- A milling head tilts up to 45° either way on its column; the operator reads the angle from this part, against a fixed line on the column.
- It sits on the cylindrical rim of the head's flange, 530 mm in diameter. Measured from the mounting face, the rim is plain from 2 to 20 mm.
- The column's line ends at the mounting face, so the reading edge belongs on that side.
- Readable to one degree at arm's length.
- The rim is cast iron and may be drilled and tapped.
- Coolant, oil and chips reach it, and it gets wiped with rags.
- Needed: 60 a year.

At this rim one degree is 4.6 mm long, so single-degree marks are easy to tell apart. The strip covers 98°: 45° each way, plus room at both ends for screws beyond the last marks.

Stainless 304, 0.91 mm thick, resists coolant and bends easily to a 265 mm radius. It is engraved and cut flat by laser, then rolled, so no marking has to be done on a curve.

The marks start at the edge nearest the column. Each is 0.4 wide and 0.3 deep, which survives wiping better than print. Single degrees are 5 mm long and every fifth is 8 mm.

Without figures the 19 long marks look alike, and the operator has to count them from the middle screw to know the angle. So 10, 20, 30 and 40 stand on both sides of zero, 5 mm high and 9.5 to 14.5 mm from the reading edge, engraved in the same laser pass. Their strokes are straight, 0.6 wide and as deep as the marks.

Three 4.5 mm holes at 0 and ±47° take M4 screws. They lie 12 mm from the reading edge of the 16 mm strip, clear of the longest marks.

The model, in CadQuery:

```python
"""Angle scale. A strip on the flange's rim, with a tick for each degree and a figure at every tenth.
The origin lies on the swivel axis, level with the reading edge, which sits 2 mm from the mounting face; z runs away from the column."""

import cadquery as cq

CLEARANCE = {4: 4.5, 6: 6.6, 8: 9, 12: 13, 16: 16.5}
SWIVEL = 45
FLANGE_D = 530
TICK_W = 0.8
TICK_DEPTH = 0.3
SCALE_T = 0.91
SCALE_W = 16
SCALE_ARC = 98
SCALE_SCREW_AT = 12
SCALE_SCREW_ANGLES, SCALE_TICKS = (-47, 0, 47), ((1, 5), (5, 8))  # ticks: degrees apart, length
SCALE_FIGURES = (10, 20, 30, 40)  # on both sides of zero, which is at the middle screw
FIGURE_H, FIGURE_LINE, FIGURE_PITCH = 5, 0.6, 4
FIGURE_STROKES = {  # each from (across, up) to (across, up); a digit is 1 wide and 2 high
    "0": [(0, 0, 0, 2), (1, 0, 1, 2), (0, 0, 1, 0), (0, 2, 1, 2)],
    "1": [(0.5, 0, 0.5, 2)],
    "2": [(0, 0, 1, 0), (0, 0, 0, 1), (0, 1, 1, 1), (1, 1, 1, 2), (0, 2, 1, 2)],
    "3": [(1, 0, 1, 2), (0, 0, 1, 0), (0, 1, 1, 1), (0, 2, 1, 2)],
    "4": [(1, 0, 1, 2), (0, 1, 1, 1), (0, 1, 0, 2)],
}

r = FLANGE_D / 2
strip = (
    cq.Workplane("XZ")
    .moveTo(r, 0)
    .rect(SCALE_T, SCALE_W, centered=False)
    .revolve(SCALE_ARC, (0, 0, 0), (0, 1, 0))
    .rotate((0, 0, 0), (0, 0, 1), -SCALE_ARC / 2)
)

for step, length in SCALE_TICKS:
    ticks = (
        cq.Workplane("XY")
        .polarArray(r + SCALE_T, -SWIVEL, 2 * SWIVEL, 2 * SWIVEL // step + 1)
        .rect(2 * TICK_DEPTH, TICK_W / 2)
        .extrude(length)
    )
    strip = strip.cut(ticks)

# figures, in line with the screws, with their feet toward the ticks
unit = (FIGURE_H - FIGURE_LINE) / 2
for number in SCALE_FIGURES:
    figure = cq.Workplane("XY")
    for side, digit in zip((-1, 1), str(number)):
        for y0, z0, y1, z1 in FIGURE_STROKES[digit]:
            y = side * FIGURE_PITCH / 2 + ((y0 + y1) / 2 - 0.5) * unit
            z = SCALE_SCREW_AT + ((z0 + z1) / 2 - 1) * unit
            stroke = (
                cq.Workplane("XY")
                .box(2 * TICK_DEPTH, (y1 - y0) * unit + FIGURE_LINE, (z1 - z0) * unit + FIGURE_LINE)
                .translate((r + SCALE_T, y, z))
            )
            figure = figure.union(stroke)
    for angle in (-number, number):
        strip = strip.cut(figure.rotate((0, 0, 0), (0, 0, 1), angle))

screw_hole = (
    cq.Workplane("YZ", origin=(r - SCALE_T, 0, SCALE_SCREW_AT))
    .circle(CLEARANCE[4] / 2)
    .extrude(2 * SCALE_T)
)
for angle in SCALE_SCREW_ANGLES:
    strip = strip.cut(screw_hole.rotate((0, 0, 0), (0, 0, 1), angle))

result = strip
```
